- Closes the back of a greased ball joint on a car's stabilizer link, and backs up the ball's plastic seat.
- Datum: ball centre; the plate lies on the negative z side.
- Housing: a step at z -8.5, open inside 11.95 mm radius, with a 25.7 mm counterbore behind it. The housing's thin edge, ending at z -11.5, is rolled over the plate.
- Seat: eighteen pips, 1.7 mm across on a 10.6 mm radius, must be crushed to end at z -8.5. That takes about 4 kN. Inside the pips the seat's base stands out to z -8.9, up to 7.3 mm from the axis.
- Ball: 20 mm, with a flat at z -8.5 that is 10.5 mm across. It tilts 22 degrees all round and needs a store of grease.
- Nothing may stand beyond z -16.5.
- Water and road salt outside; no servicing.
- 200,000 a year.

A flat disc would jam the ball: at 22 degrees the edge of its flat dips to z -9.85. So the plate is dished to z -11, which leaves about 1 mm there and holds grease. The dish also clears the seat's base, by 0.36 mm at its outer corner. The dish has a 16.5 mm radius, shallow enough to press easily.

The rim must stay flat for two reasons. It seals on the step, and it crushes the pips evenly. The 3.5 mm bend ends at 9.7 mm radius, just inside the pips' inner edge at 9.75 mm. The plate is 25.5 mm across, so it drops into the counterbore with 0.1 mm a side and bears on 0.8 mm of step.

DC01 strip, 1.5 mm thick, is blanked, dished, tumbled and zinc plated. About 0.01 mm of zinc a side brings it to the model's 1.52 mm. The back of the dome reaches z -12.5, well inside the limit.

The model, in FreeCAD:

```python
"""End plate."""

from math import asin, cos, sin, sqrt
import FreeCAD as App
import Part
from FreeCAD import Vector

STEP_Z = -8.5
PLATE_D, PLATE_T = 25.5, 1.52
DOME_R, DOME_Z, DOME_BEND = 16.5, -11, 3.5  # on the side toward the seat, where it stores grease

# The bend touches the dome from outside and the flat rim from below
bend_z = STEP_Z - DOME_BEND
bend_x = sqrt((DOME_R + DOME_BEND)**2 - (DOME_Z + DOME_R - bend_z)**2)
bend_angle = asin(bend_x / (DOME_R + DOME_BEND))


def dome(angle, depth=0):
    """Point of the dome at an angle from the axis, at a depth in the plate."""
    r = DOME_R + depth
    return Vector(r * sin(angle), 0, DOME_Z + DOME_R - r * cos(angle))


def bend(angle, depth=0):
    """Point of the bend at an angle from the axis, at a depth in the plate."""
    r = DOME_BEND - depth
    return Vector(bend_x - r * sin(angle), 0, bend_z + r * cos(angle))


rim_top = Vector(PLATE_D / 2, 0, STEP_Z)
rim_bottom = Vector(PLATE_D / 2, 0, STEP_Z - PLATE_T)

profile = Part.Wire([
    Part.Arc(dome(0), dome(bend_angle / 2), dome(bend_angle)).toShape(),
    Part.Arc(dome(bend_angle), bend(bend_angle / 2), bend(0)).toShape(),
    Part.makeLine(bend(0), rim_top),
    Part.makeLine(rim_top, rim_bottom),
    Part.makeLine(rim_bottom, bend(0, PLATE_T)),
    Part.Arc(bend(0, PLATE_T), bend(bend_angle / 2, PLATE_T), bend(bend_angle, PLATE_T)).toShape(),
    Part.Arc(bend(bend_angle, PLATE_T), dome(bend_angle / 2, PLATE_T), dome(0, PLATE_T)).toShape(),
    Part.makeLine(dome(0, PLATE_T), dome(0)),
])
result = Part.Face(profile).revolve(Vector(0, 0, 0), Vector(0, 0, 1), 360)
Part.show(result)
```
